- Guides one battery of a drone's upper pair from the nose door to its plug, and holds it down in flight.
- Battery: 106 mm wide, 146 high, 527 long, 14 kg. Each side has a groove 8 mm deep and 5 high, starting 32 mm above its base. The last 25 mm at the plug end taper in by 8 mm a side, and the grooves flare towards that end.
- Datum: middle of the battery bay. Two welded cross bars, 30 mm wide, lie under the tray at 270 mm ahead and behind.
- The plug panel stands 285 mm behind.
- The door leans back 28°. Its inner face is about 615 mm ahead at the tray's base.
- A second tray lies alongside, at 110 mm between centres.
- A crew member rests the battery's full weight on the front end.
- Light parts matter. 120 a year.

One folded sheet can guide, key and hold the battery. The tray is a channel of 1.5 mm 5052-H32, 107 mm wide inside, so the battery has 0.5 mm a side. The 36 mm walls turn inward at the top. These returns run 7 mm deep in the battery's grooves, so it can't lift, and it enters only one way up.

The tray is 882 mm long and overhangs the front bar by 315 mm. A 14 kg battery on the lip bends it with 137 × 0.315 = 43 N m, about 25 MPa.

At the mouth the walls drop to 12 mm and rise over 40 mm. Full walls would poke into the leaning door. The battery's tapered end leads it in between the walls, and its flared grooves find the returns. Six 64 mm holes lighten the floor. The section bends easily in 5052, with a gooseneck punch for the returns.

The part in OpenSCAD (millimetres):

```openscad
// Upper tray. x = 0 is the tray's own middle, 55 mm to the side of the bay's; y = 0 is the bay's middle, with the nose towards -y; z = 0 is the tray's underside.

$fn = 96;
eps = 0.01;

BAY_Y = 270;
FRAME_W = 30;
// one lane a pack; its returns run in the pack's grooves
TRAY_W = 107;
TRAY_LIP = 36;
TRAY_RETURN = 9;
TRAY_T = 1.5;
TRAY_MOUTHS = [-675, -600];  // the lower and the upper lanes reach to the door
TRAY_LEAD_IN = 40;
TRAY_HOLE = 64;
TRAY_HOLE_PITCH = 130;
BAY_END = BAY_Y + FRAME_W / 2;

mouth = TRAY_MOUTHS[1];

half = TRAY_W / 2 + TRAY_T;
end = BAY_END - 3;

module rounded(radius) {
    offset(r = radius) offset(delta = -radius) children();
}

// The section of the bent sheet; radius is inside the bends.
module strip(thickness, radius) {
    difference() {
        rounded(radius + thickness)
            translate([-half, 0]) square([2 * half, TRAY_LIP]);
        rounded(radius)
            translate([-half + thickness, thickness])
                square([2 * (half - thickness), TRAY_LIP - 2 * thickness]);
        translate([-half + TRAY_RETURN, TRAY_LIP / 2])
            square([2 * (half - TRAY_RETURN), TRAY_LIP / 2 + eps]);
    }
}

module lane() {
    difference() {
        translate([0, end, 0]) rotate([90, 0, 0])
            linear_extrude(end - mouth) strip(TRAY_T, TRAY_T);

        rotate([90, 0, 90])
            linear_extrude(2 * (half + eps), center = true)
                polygon([
                    [mouth - eps, TRAY_LIP / 3],
                    [mouth, TRAY_LIP / 3],
                    [mouth + TRAY_LEAD_IN, TRAY_LIP - 4 * TRAY_T],
                    [mouth + TRAY_LEAD_IN, TRAY_LIP + eps],
                    [mouth - eps, TRAY_LIP + eps]
                ]);

        for (y = [3 * TRAY_HOLE_PITCH / 2 : -TRAY_HOLE_PITCH : mouth + TRAY_HOLE])
            translate([0, y, -eps])
                cylinder(h = TRAY_T + 2 * eps, r = TRAY_HOLE / 2);
    }
}

lane();
```
